Passengers press two small round buttons on a robot's chest. Design the cap between finger and switch. Distances run forward from the top of the switch's button, along the key's axis.

- Switch: 1.6 N, 0.25 mm of travel; it returns the cap. A foam pad, 4 mm square and 1.5 mm thick, lies between and should be squeezed to 1 mm.
- Guide in the chest: a 12.5 mm bore that starts 1.4 mm ahead, with a keyway 2 mm wide that runs 4 mm forward from the guide's rear end. On the robot's left the keyway lies at the top of the bore. The guide's rear end is 15 mm across.
- The chest's surface is 8.4 mm ahead on the key's axis. It curves with a 65 mm radius about a point 27.3 mm to one side, so it slants by about 25° there.
- The cap must lie flush with that slant, and mustn't fall out or turn.
- Presses of 5 N, all day, by the public.
- The right side is the left one turned by half a turn; 2,000 caps a year in all.

Because the chest slants by 25°, a round cap that turned would stick out on one side. A lug 1.6 mm wide on the stem runs in the guide's keyway and keeps the face aligned. The face is part of a sphere of 65.2 mm radius. It follows the chest 0.2 mm proud, and still fits when the cap is turned over for the other side.

The stem is 12 mm across, which leaves 0.25 mm a side in the bore. A 14 mm flange behind the guide keeps the cap in and sets its outer position.

Inside, a 3.2 mm plunger ends 1 mm from the switch. The 1.5 mm pad fills that gap under slight pressure, so scatter in the parts causes neither rattle nor a held-down switch.

The cap is hollow, with 1.3 mm sides and a 1.5 mm face, to avoid sink marks where fingers and eyes meet it. A solid plunger would cause one: it would be 3.2 mm thick, where a 1.5 mm face bears about 0.9 mm behind it. So the plunger has a 1.6 mm hole from its end up to the inside of the face, which leaves it a wall of 0.8 mm at its end and, with the draft, 0.9 mm at the face. It is injection-moulded in ABS, with the flange at the open end.

The part in build123d (millimetres):

```python
"""Round key for the robot's left. X points forward and Z up; the top of the switch's button lies at x = 50.6, y = 27.3, z = 0."""

import math
from build123d import *

TORSO = ((0, 103), (22, 104.5), (41, 110.5), (56.5, 124), (63.5, 140), (65, 157), (63.5, 177), (59.5, 197), (53.5, 215), (46, 236))  # r, z
OVAL_SIZE = (36.5, 17)
ROUND_Y = 27.3
ROUND_D = 12
BOARD_T = 1.6
KEYBOARD_X = 44
SWITCH_H = 5
KEY_PAD = 1
KEY_LUG = (1.6, 3)  # width, length; it keeps a round key's slanted face flush with the chest
DRAFT = 0.75
KEY_BACK = KEYBOARD_X + BOARD_T + SWITCH_H
KEY_STOP = KEY_BACK + 1.4
SWITCH_Y = (ROUND_Y, OVAL_SIZE[0] / 4, -OVAL_SIZE[0] / 4, -ROUND_Y)
X = Vector(1, 0, 0)
Y = Vector(0, 1, 0)


def tan(degrees):
    return math.tan(math.radians(degrees))


def boss(at, way, d, length, draft=DRAFT):
    """A round post that is d across at its start and widens by its draft."""
    return Solid.make_cone(d / 2, d / 2 + length * tan(draft), length, Plane(at, z_dir=way))


def rib(at, way, across, size, length, draft=DRAFT, corner=0):
    """A block of that size at its start, which widens by its draft; size[0] lies along `across`."""
    plane, ends = Plane(at, across, way), []
    for far in (0, length):
        grow = far * tan(draft)
        outline = Wire.make_rect(size[0] + 2 * grow, size[1] + 2 * grow)
        ends.append(plane.offset(far) * (outline.fillet_2d(corner + grow, outline.vertices()) if corner else outline))
    return Solid.make_loft(ends, ruled=True)


def key_form(kind, grow, x, length, draft=-0.5):
    """A key's outline drawn forward from x, about the middle of the key row."""
    with BuildPart() as form:
        for step in (0, length):
            g = grow + step * tan(draft)
            with BuildSketch(Plane.YZ.offset(x + step)):
                if kind == "round":
                    with Locations((ROUND_Y, 0)):
                        Circle(ROUND_D / 2 + g)
                else:
                    SlotOverall(OVAL_SIZE[0] + 2 * g, OVAL_SIZE[1] + 2 * g)
        loft(ruled=True)
    return form.part


def key_lug(x, more=0, grow=0):
    """The lug on a round key's stem, or the slot that it runs in."""
    width, length = KEY_LUG
    return rib((x, ROUND_Y, ROUND_D / 2 + grow * 4), X, Y, (width + 2 * grow, 1.8 + grow * 8), length + more, -0.5)


kind = "round"

plungers = SWITCH_Y[:1] if kind == "round" else SWITCH_Y[1:3]
face = TORSO[5][0] + 0.2
with BuildPart() as key:
    add(key_form(kind, 0, KEY_STOP - 0.5, 16) & Solid.make_sphere(face))
    add(key_form(kind, 1, KEY_BACK + 0.2, KEY_STOP - KEY_BACK - 0.2, 0))  # flange
    if kind == "round":
        add(key_lug(KEY_STOP - 0.5, 0.5))
    add(key_form(kind, -1.3, KEY_BACK, 16) & Solid.make_sphere(face - 1.5), mode=Mode.SUBTRACT)
    add([boss((KEY_BACK + KEY_PAD, y, 0), X, 3.2, 16, 0.5) & Solid.make_sphere(face - 1) for y in plungers])  # they press the switches
    add([boss((KEY_BACK + KEY_PAD, y, 0), X, 1.6, 16, -0.5) & Solid.make_sphere(face - 1.5) for y in plungers], mode=Mode.SUBTRACT)  # cored, against sink marks in the face

result = key.part
```
